A glass vacuum tank needs a base that keeps it off the laboratory bench and locates it sideways. Measured from the underside of the glass, the tank is 287 x 127 mm at the bottom, with 2.5 mm corners and a 2 mm rounded lower edge, and widens by 0.5 degrees a side. Each end has two panels side by side, sunk 2.5 mm and with rounded ends, which run from about 3 to 58 mm either side of its middle. A round collar, 21 mm across, stands out over one end with its axis 28 mm up, so its lowest point is 17.4 mm up. The tank and all it carries press down with up to 100 N. Spilt solvents and hand washing are normal, and 500 are needed a year.

The base must locate heavy glass without hard contact and pass below the collar. PP bears solvent splashes and is kind to glass. At 500 a year I mill it from 25 mm plate, which needs no mould.

The pocket is 289 x 129 mm, about 1 mm clear on each side and 0.5 mm at the corners, so the tank drops in easily. Its 4.5 mm corners suit an ordinary cutter. The walls rise 16 mm above the glass's underside, which leaves 1.4 mm under the collar.

Four corner feet, 20 mm square and 2 mm high, let the tray stand on an uneven bench. They reach in under the flat of the glass by up to 7.5 x 10.5 mm, or about 65 mm² each beside its sunk end panels, so the load goes straight down: 100 N / 260 mm² = 0.4 MPa. The 4 mm floor between the feet therefore carries little.

The model, in build123d:

```python
"""Tray. z = 0 is the underside of the feet; the underside of the glass lies at z = TRAY_FLOOR."""

from build123d import *

ROUND = 2
TRAY_L, TRAY_W, TRAY_H, TRAY_R = 308, 142, 22, 6
FOOT, FOOT_H = 20, 2
TRAY_FLOOR, POCKET_L, POCKET_W, POCKET_R = 6, 289, 129, 4.5  # the pocket for the glass

with BuildPart() as tray:
    with BuildSketch():
        RectangleRounded(TRAY_L, TRAY_W, TRAY_R)
    extrude(amount=TRAY_H)
    fillet(tray.edges().group_by(Axis.Z)[-1], ROUND)
    with BuildSketch():  # relieved between the four feet
        Rectangle(TRAY_L, TRAY_W - 2 * FOOT)
        Rectangle(TRAY_L - 2 * FOOT, TRAY_W)
    extrude(amount=FOOT_H, mode=Mode.SUBTRACT)
    with BuildSketch(Plane.XY.offset(TRAY_FLOOR)):
        RectangleRounded(POCKET_L, POCKET_W, POCKET_R)
    extrude(amount=TRAY_H, mode=Mode.SUBTRACT)

result = tray.part
```
